Please design the mounting for a silicone vacuum cup that picks up electronic parts. It screws onto a gripper's hollow M5 x 0.8 stud, which stands 5 mm beyond a gasket of 7 mm outside diameter. The gasket's face is the datum, and your piece must seal on it.

On the far end sits the cup, with its 9 mm base at most 8 mm from the datum. Its socket is 3.6 mm across at the throat, which ends 2 mm deep, then 5.4 mm across to a depth of 4 mm. It seals when stretched by about a tenth, must hold against a 14 N pull, and is changed by hand.

Air passes along the axis from cup to stud, and static charge must drain the same way. Fitters use a hand spanner, up to 1.5 N m, which clamps with about 1,500 N. It works indoors. Keep it under 3 g. Yearly need: 50,000.

Static charge calls for metal, and the 3 g limit for a slim body. Brass C360, turned from 8 mm hexagon bar and nickel plated, comes to about 2.5 g; 10 mm bar would add 1.7 g and miss the limit.

The hexagon is 6.5 mm long. Inside, 3.2 mm of M5 thread opens into a relief 5.3 mm in diameter, 5.7 mm deep in all. The 5 mm stud therefore stops 0.7 mm off the floor and the gasket always tightens first. The clamp acts between thread and end face, where 1,500 N on 36 mm² gives 42 MPa. The end face stays flat out to 7.8 mm, beyond the gasket.

A 2 mm bore leads the air through a barb with a 4 mm neck and a 6 mm head, a tenth over the socket. Its 1 mm ledge takes the pull, with the edge rounded 0.2 mm to spare the rubber.

The model, in build123d:

```python
"""Female adapter."""

from math import radians, tan
from build123d import *

THREAD_D = 5
NECK_D = 4
NECK_L = 2
HEAD_D = 6
HEAD_L = 2
HEAD_TIP_D = 3.2  # the lead-in cone starts inside the cup's throat
HEAD_CONE_ANGLE = 30  # from the end face
HEAD_R = 0.5  # blends the cone into the head
LEDGE_R = 0.2  # keeps the ledge from cutting the rubber
BARB_L = NECK_L + HEAD_L
HEAD_CONE_L = (HEAD_D - HEAD_TIP_D) / 2 * tan(radians(HEAD_CONE_ANGLE))
HEX_BREAK = 0.1  # a hexagon's chamfers start this far inside its flats
FEMALE_AF = 8
FEMALE_HEX_L = 6.5
FEMALE_CHAMFER_ANGLE = 30
PORT_DEPTH = 5.7
PORT_THREAD_L = 3.2  # full in form from the mouth right through into the relief
PORT_RELIEF_D = THREAD_D + 0.3  # DIN 76 diameter, from the thread to the floor: a long stud's end runs free in it
PORT_MOUTH_D = 5.2  # countersink
FEMALE_BORE_D = 2  # air passage
UNDERSIDE = Plane.XY.reverse()


def corner(section, r, z):
    """The corner of a half section at radius r and height z."""
    return section.vertices().sort_by_distance((r, z, 0))[0]


def barb_section(seat_z):
    """Half section of the neck and coned head that stand on an adapter's seat."""
    ledge_z, tip_z = seat_z + NECK_L, seat_z + BARB_L
    with BuildSketch(Plane.XZ, mode=Mode.PRIVATE) as section:
        Polygon((0, seat_z), (NECK_D / 2, seat_z), (NECK_D / 2, ledge_z), (HEAD_D / 2, ledge_z),
                (HEAD_D / 2, tip_z - HEAD_CONE_L), (HEAD_TIP_D / 2, tip_z), (0, tip_z), align=None)
        fillet(corner(section, HEAD_D / 2, tip_z - HEAD_CONE_L), HEAD_R)
        fillet(corner(section, HEAD_D / 2, ledge_z), LEDGE_R)
    return section.sketch


def hex_chamfer_section(across_flats, bottom, top, angle):
    """Half section of the two cones that take the corners off a hexagon's ends."""
    r = across_flats / 2 - HEX_BREAK
    reach = r / 4
    drop = reach * tan(radians(angle))
    with BuildSketch(Plane.XZ, mode=Mode.PRIVATE) as section:
        Polygon((r, bottom), (r + reach, bottom), (r + reach, bottom + drop), align=None)
        Polygon((r, top), (r + reach, top - drop), (r + reach, top), align=None)
    return section.sketch


with BuildPart() as adapter:
    # Hexagon for an 8 mm spanner
    with BuildSketch():
        RegularPolygon(FEMALE_AF / 2, 6, major_radius=False)
    extrude(amount=FEMALE_HEX_L)
    revolve(hex_chamfer_section(FEMALE_AF, 0, FEMALE_HEX_L, FEMALE_CHAMFER_ANGLE), Axis.Z, mode=Mode.SUBTRACT)
    # Barb
    revolve(barb_section(FEMALE_HEX_L), Axis.Z)
    # Port, M5 x 0.8
    with Locations(UNDERSIDE):
        CounterSinkHole(THREAD_D / 2, PORT_MOUTH_D / 2, PORT_THREAD_L, counter_sink_angle=90)
    # Thread relief
    with BuildSketch(Plane.XY.offset(PORT_THREAD_L)):
        Circle(PORT_RELIEF_D / 2)
    extrude(amount=PORT_DEPTH - PORT_THREAD_L, mode=Mode.SUBTRACT)
    # Air passage
    with Locations(Plane.XY.offset(FEMALE_HEX_L + BARB_L)):
        Hole(FEMALE_BORE_D / 2)

result = adapter.part
```
